- Short cross member under the chassis plate of a ride-on floor scrubber. It carries load from the side of the chassis to a central spine.
- Datum: the spine's outer face and the plate's underside. The plate is 4 mm steel.
- The side rail's inner face stands 165 mm from the spine. The rail is folded from the plate with a 4 mm inside radius, and reaches 50 mm down.
- At the rear pair, an axle plate 5 mm thick is joined to the member's rear face, 145 to 150 mm from the spine.
- Load: 1.25 kN upward from that axle plate, with shocks of three times as much.
- At one of the four places a splash shield is held by one M6 screw on the front face, midway along and 20 mm below the plate. The shield is on the machine's left. Its tray passes under the member, up to 118 mm from the spine, and keeps a vacuum motor dry.
- Room: 60 mm fore and aft, 50 mm down.
- Wet floors and detergent. One design serves all four places: 2,400 a year.

The wheel load acts about 147 mm from the spine, so the member must resist 1,250 × 0.147 = 184 N m. It must also resist twist, because the load comes in at one face.

I fold a channel from 3 mm S235, 50 mm wide and 40 mm deep, and weld it open side up under the plate. The plate closes it into a box, which is far stiffer in torsion than an open channel. With 4 mm of plate counted as its top, bending gives about 26 MPa, or 77 in a threefold shock, against a yield of 235.

The length is 165 mm, to meet spine and rail face to face. The upper corners of both walls are cut back by 5 mm, so they clear the rail's 4 mm bend and the weld beads. The M6 hole goes through the front wall only. The piece is coated with the finished chassis, which also protects its weld seams, but only on the outside.

Water and detergent get in at the cut corners and, at the three places without the shield, through the open M6 hole. Without a drain they would stand 14 mm deep on bare steel, or 32 mm where the shield's screw fills the hole. So the channel's floor has an 8 mm drain hole, midway across and 140 mm from the spine. There it drips clear of the shield's tray and the motor, and the bending is about a twentieth of that at the spine. On the machine's right the piece is turned end for end, which keeps the drain hole near the rail and puts the unused M6 hole at the rear. After coating, cavity wax is sprayed in through the drain hole.

The model, in CadQuery:

```python
"""Outrigger. The part of a cross member between a spine and a rail.

The origin is midway along and across the piece, at the height of the ground under the wheels: the plate's underside is z = 356, and the front is -y. It is drawn as it sits on the machine's left, with the spine toward +x; on the right it is turned end for end.
"""

import cadquery as cq

ROOF_Z = 360
PLATE_T = 4
BELLY_Z = ROOF_Z - PLATE_T
CHASSIS_HALF = 235
CROSS_W = 50
CROSS_Z = 316
CROSS_T = 3
SPINE_X = 60
SPINE_T = 6
SHIELD_SCREWS = [(x, CROSS_Z + 20) for x in (-(SPINE_X + SPINE_T + CHASSIS_HALF - PLATE_T) / 2, -36)]
DRAIN_AT, DRAIN_D = 140, 8  # from the spine, clear of the shield's tray; cavity wax also goes in here


def cross_channel(half):
    """Welded under the chassis plate it is a closed box. Its corners are cut back for the bends and beads that it meets."""
    flat, foot, t = CROSS_W / 2 - 2 * CROSS_T, CROSS_Z + 2 * CROSS_T, CROSS_T
    return (
        cq.Workplane("YZ")
        .moveTo(-CROSS_W / 2, BELLY_Z)
        .lineTo(-CROSS_W / 2, foot)
        .tangentArcPoint((-flat, CROSS_Z), relative=False)
        .lineTo(flat, CROSS_Z)
        .tangentArcPoint((CROSS_W / 2, foot), relative=False)
        .lineTo(CROSS_W / 2, BELLY_Z)
        .lineTo(flat + t, BELLY_Z)
        .lineTo(flat + t, foot)
        .tangentArcPoint((flat, CROSS_Z + t), relative=False)
        .lineTo(-flat, CROSS_Z + t)
        .tangentArcPoint((-flat - t, foot), relative=False)
        .lineTo(-flat - t, BELLY_Z)
        .close()
        .extrude(half, both=True)
        .edges("|Y and >Z")
        .chamfer(5)
    )


half = (CHASSIS_HALF - PLATE_T - SPINE_X - SPINE_T) / 2
screw_hole = cq.Workplane("XZ", origin=(0, 0, SHIELD_SCREWS[0][1])).circle(6 / 2).extrude(CROSS_W)
drain = cq.Workplane("XY", origin=(half - DRAIN_AT, 0, CROSS_Z)).circle(DRAIN_D / 2).extrude(CROSS_T)

result = cross_channel(half).cut(screw_hole).cut(drain)
```
